This part is the table of a hand-operated glass-scribing tool. A wheel on a carriage above it rolls a straight line across the work. Origin: centre of the top face, x along the cut.

- Plates up to 100 mm square lie against a fence at x = -45 and need support wherever the cut crosses them.
- Two uprights stand at x = ±90 to ±105, y = -16 to 26.5. Their feet have M4 threads at x = ±97.5, y = -8 and 18.5. An 8 mm rod through both lines them up.
- The wheel presses down with up to 50 N; the uprights pull up equally. Sag, even off the bench: at most 0.05 mm.
- A 2 mm rubber pad covers the underside, which must be flush.
- Bench space: 300 x 250 mm.
- The tool must stay under 2 kg; its other parts weigh 0.7 kg.
- Glass chips, alcohol wiping.
- 300 a year.

The table has to be flat and stiff, yet weigh less than 1.3 kg. I mill it from 6 mm ground 6061 plate. That weighs 21 x 21 x 0.6 cm x 2.7 g = 0.71 kg, where steel of the same size would weigh 2.1 kg.

Held only at the uprights' screws, 195 mm apart, it sags 50 x 195³ / (48 x 69,000 x 3,780) = 0.03 mm.

It is 210 mm long, to the uprights' outer faces. It is also 210 mm deep, because a 100 mm plate cut near one edge reaches almost 100 mm to one side of the line.

Four screws come up from below, which keeps the top clear. Their holes are 4.5 mm, so the uprights can shift until the rod passes freely, and are then tightened. Counterbores 8.5 mm wide and 2.5 mm deep sink the 2.2 mm button heads fully into the underside.

Anodising gives the top a hard skin against glass chips. The upper edge has a 0.8 mm chamfer.

CAD program (build123d, mm):

```python
"""Base."""

from build123d import *

BASE, BASE_T, BASE_CHAMFER, BASE_CORNER = 210, 6, 0.8, 1
BREAK = 0.3  # broken edges
UPRIGHT_T = 15
INNER_X = BASE / 2 - UPRIGHT_T
FOOT_X, FOOT_YS = INNER_X + UPRIGHT_T / 2, (-8, 18.5)  # screws from below
FOOT_CLEAR, FOOT_CBORE, FOOT_CBORE_DEEP = 4.5, 8.5, 2.5  # their play lets the slide rod line the uprights up
FOOT_HOLES = [(side * FOOT_X, y) for side in (-1, 1) for y in FOOT_YS]

with BuildPart() as base:
    with BuildSketch():
        RectangleRounded(BASE, BASE, BASE_CORNER)
    extrude(amount=-BASE_T)
    chamfer(base.edges().group_by(Axis.Z)[-1], BASE_CHAMFER)
    chamfer(base.edges().group_by(Axis.Z)[0], BREAK)
    with Locations(*[Location((x, y, -BASE_T), (180, 0, 0)) for x, y in FOOT_HOLES]):
        CounterBoreHole(FOOT_CLEAR / 2, FOOT_CBORE / 2, FOOT_CBORE_DEEP)

result = base.part
```
